Design a soft plug for the lower end of a drone's motor pod. It presses the motor up against its lid with about 4 N, taking up tolerances, and cushions the pod in a rough landing of 5 N.

Take the upper face of the pod's bottom lip as datum, in mm. The lip is 0.9 thick with a round mouth of 6.0, and the pod there is 8.4 across inside and 9.7 outside. Three slots 3.3 wide, one opposite the arm and one on either side, cut right through the pod's wall and lip. The motor's underside, 7.6 across, sits 5.1 above the datum. Four ribs, up to 1.0 thick, stand at 45° to the arm; up to 4.8 above the datum they reach in to radius 3.1. Toward the arm a duct 3.1 wide runs out to radius 5. Two 0.8 leads leave the motor's underside and must get into it.

The plug is pushed in from above, before the motor. Nothing limits it below the pod, but it should hardly show. Two per aircraft, 100,000 a year.

It has to be spring, buffer and plug at once, so I mould it in thermoplastic elastomer of about 60 Shore A, soft enough to squeeze through the mouth.

The cup is 5.8 mm high in a space of 5.1, so the motor squeezes it by 0.7 mm. With about 22 mm² of wall and a modulus near 2.5 MPa, a cup of 5.5 mm, squeezed by 0.4 mm, would give 2.5 x 22 x 0.4 / 5.5 = 4 N if the whole wall stood on the pod. But between the pod's slots and the flutes only about 5 mm² of it rests on the lip. With that area for the lowest 1 mm, its force is about 2.5 x 0.4 / (4.5 / 22 + 1 / 5) = 2.5 N, which is 1.5 N short. The cup of 5.8 mm, squeezed by 0.7 mm, gives 2.5 x 0.7 / (4.8 / 22 + 1 / 5) = 4.2 N. The wall is 7.6 mm outside and 4.6 inside. Four flutes, 1.2 mm wide, clear the pod's ribs.

A groove 0.9 mm high and 6 mm across takes the lip and keeps the plug in. Below it the nose widens to 7.4 mm, and this shoulder hands a landing straight to the pod, not to the motor. The nose stands out only 1.4 mm.

A key 2.2 mm wide lies in the duct and stops the plug from turning. Above the key the wall is slotted, and the leads leave there.

The part in CadQuery (millimetres):

```python
"""Rear foot."""

import cadquery as cq

STOUT = 0.9  # ribs and lips that carry a load
GAP = 0.1
FAR = 90  # reach of trimming bodies
POD_L = 17.6
POD_MOUTH = 6  # its lip lies in the foot's groove
FOOT_D, FOOT_NOSE_D, FOOT_BORE, FOOT_NOSE_BORE = 7.6, 7.4, 4.6, 4.3
FOOT_FLUTE_W = 1.2  # four flutes clear the pod's ledges
FOOT_SQUEEZE = 0.7  # at 60 Shore A it holds the motor against its cap with about 4 N, though little of the wall rests on the lip
FOOT_KEY_W, FOOT_KEY_Y, FOOT_KEY_H = 2.2, 4.7, 1
FLAT_FOOT = (1.4, 0.7)
MOTOR_L = 16
MOTOR_Z = 4.4  # its face bears on four ribs of the cap
MOTOR_END_Z = MOTOR_Z - MOTOR_L
FOOT_Z = STOUT - POD_L


def brick(x0, x1, y0, y1, z0, z1):
    return cq.Workplane("XY", origin=(x0, y0, z0)).box(x1 - x0, y1 - y0, z1 - z0, centered=False)


def turned(corners):
    """A half section (r, z) revolved about z."""
    return cq.Workplane("XZ").polyline(corners).close().revolve(360, (0, 0, 0), (0, 1, 0))


FOOT_H = MOTOR_END_Z - FOOT_Z + FOOT_SQUEEZE


def foot_room(drop, tip_r):
    low = 1.2 - STOUT - drop
    room = turned([(0, low), (FOOT_NOSE_BORE / 2 - GAP, low), (FOOT_NOSE_BORE / 2, 0), (FOOT_BORE / 2, FOOT_KEY_H + 0.5), (FOOT_BORE / 2, FOOT_H), (0, FOOT_H)])
    return room.faces("<Z").edges().fillet(max(tip_r - 1.2, 0.4))


def foot(drop, tip_r):
    """A soft cup that carries the motor and stands out of the pod by drop; its key and lead slot lie in the duct.
    The shoulder under its groove hands a landing to the pod."""
    r, nose, neck, low = FOOT_D / 2, FOOT_NOSE_D / 2, POD_MOUTH / 2, -STOUT - drop
    flute = (
        cq.Workplane("XY")
        .box(2 * FOOT_D, FOOT_FLUTE_W, FOOT_H, centered=(True, True, False))
        .rotate((0, 0, 0), (0, 0, 1), 45)
    )
    flutes = (
        flute.union(flute.rotate((0, 0, 0), (0, 0, 1), 90))
        .cut(cq.Workplane("XY").circle(POD_MOUTH / 2).extrude(FOOT_H))
    )
    return (
        turned([(0, low), (nose - GAP, low), (nose, -STOUT), (neck, -STOUT), (neck, 0), (r, 0), (r, FOOT_H), (0, FOOT_H)])
        .faces("<Z").edges().fillet(tip_r)
        .cut(flutes)
        .union(brick(-FOOT_KEY_W / 2, FOOT_KEY_W / 2, 0, FOOT_KEY_Y, 0, FOOT_KEY_H))
        .cut(foot_room(drop, tip_r))
        .cut(brick(-FOOT_KEY_W / 2, FOOT_KEY_W / 2, 0, FAR, FOOT_KEY_H, FOOT_H))
    )


result = foot(*FLAT_FOOT)
```
